The spring balancer of a robot arm has a cast shell with a round opening of 90 mm in its flat rear wall, through which the nut on the spring rod is reached. This part closes the opening against wood dust and fingers, and comes off for service. Around the same centre, two jacking holes of M12 lie on a 170 mm circle and must stay free. Nothing presses on the part from inside. 800 are needed each year.

With no load to carry, a flat disc will do. I cut it by laser from 3 mm mild steel sheet, which is stiff enough to lie flat between its screws and to take a knock from a tool. It is deburred and painted.

The diameter lies between two limits. It must overlap the 90 mm opening, and it must stay inside the jacking holes, whose inner edges are 79 mm from the centre. At 140 mm the disc covers 25 mm of wall all round and leaves 9 mm to those holes.

Four M6 screws on a 116 mm circle sit near the middle of that overlap. Their 6.6 mm holes leave 8.7 mm of sheet to the rim. Four equal spacings let the cover go on in any of four positions.

The model, in build123d:

```python
"""Balancer cover."""

import math
from types import SimpleNamespace as Sizes
from build123d import *

CLEARANCE = {3: 3.4, 4: 4.5, 5: 5.5, 6: 6.6, 8: 9, 10: 11, 12: 13.5, 16: 17.5, 20: 24, 24: 25}
COVER = 3.04
BALANCER = Sizes(r=140, wall=12, rear=-185, taper=45, rear_r=116, front=310, flange=34, square=284, corner=62, plate=25, opening=90, boss_d=84, boss_y=146,
                 screws=[(sy * a, sz * b) for sy in (-1, 1) for sz in (-1, 1) for a, b in ((124, 84), (84, 124))], rod=38.1, thread=24, relief=19.6, pilot=(25, 15), pin=40, bush=48, bush_long=20, collar=1.5,
                 eye_r=37, eye_wide=42, eye_neck=62, guide=56, guide_long=100, guide_flange=88, guide_pcd=72, disc_at=-548, disc_d=248, cup=92, cup_d=100, pin_shank=50, pin_flange=90, pin_pcd=72, eye_flange=74, eye_pcd=58,
                 flats=(32, 20), jack_pcd=170)
CUT = Mode.SUBTRACT


def polar(r, angle):
    return r * math.cos(math.radians(angle)), r * math.sin(math.radians(angle))


def circle_of(d, count, start=0):
    return [polar(d / 2, start + 360 * k / count) for k in range(count)]


def outline(points, plane=Plane.XY, radius=0):
    """A polygon with round corners: (u, v) or (u, v, radius)."""
    with BuildSketch(plane) as shape:
        with BuildLine():
            Polyline(*[p[:2] for p in points], close=True)
        make_face()
        for p in points:
            if r := p[2] if len(p) > 2 else radius:
                fillet(shape.vertices().sort_by_distance((*p[:2], 0))[0], r)
    return shape.sketch


def turned(profile, plane=Plane.XY, mode=Mode.ADD, radius=0):
    """Revolves a half section (r, z) about the plane's normal."""
    section = Plane(plane.origin, x_dir=plane.x_dir, z_dir=-plane.y_dir)
    return revolve(outline(profile, section, radius), Axis(plane.origin, plane.z_dir), mode=mode)


def barrel(d, start, end, plane=Plane.XY, mode=Mode.ADD, end_d=None, edge=0):
    """A cylinder or cone along the plane's normal; edge rounds the rim at its end."""
    return turned([(0, start), (d / 2, start), ((end_d or d) / 2, end, edge), (0, end)], plane, mode)


COVER_SCREWS = circle_of(BALANCER.opening + 26, 4, 45)


def pierce(thick, *patterns):
    """Round holes through a sheet: (diameter, points) for each size."""
    with BuildSketch() as rounds:
        for d, points in patterns:
            with Locations(*points):
                Circle(d / 2)
    extrude(rounds.sketch, thick, mode=CUT)


with BuildPart() as cover:
    barrel(BALANCER.opening + 50, 0, COVER)
    pierce(COVER, (CLEARANCE[6], COVER_SCREWS))

result = cover.part
```
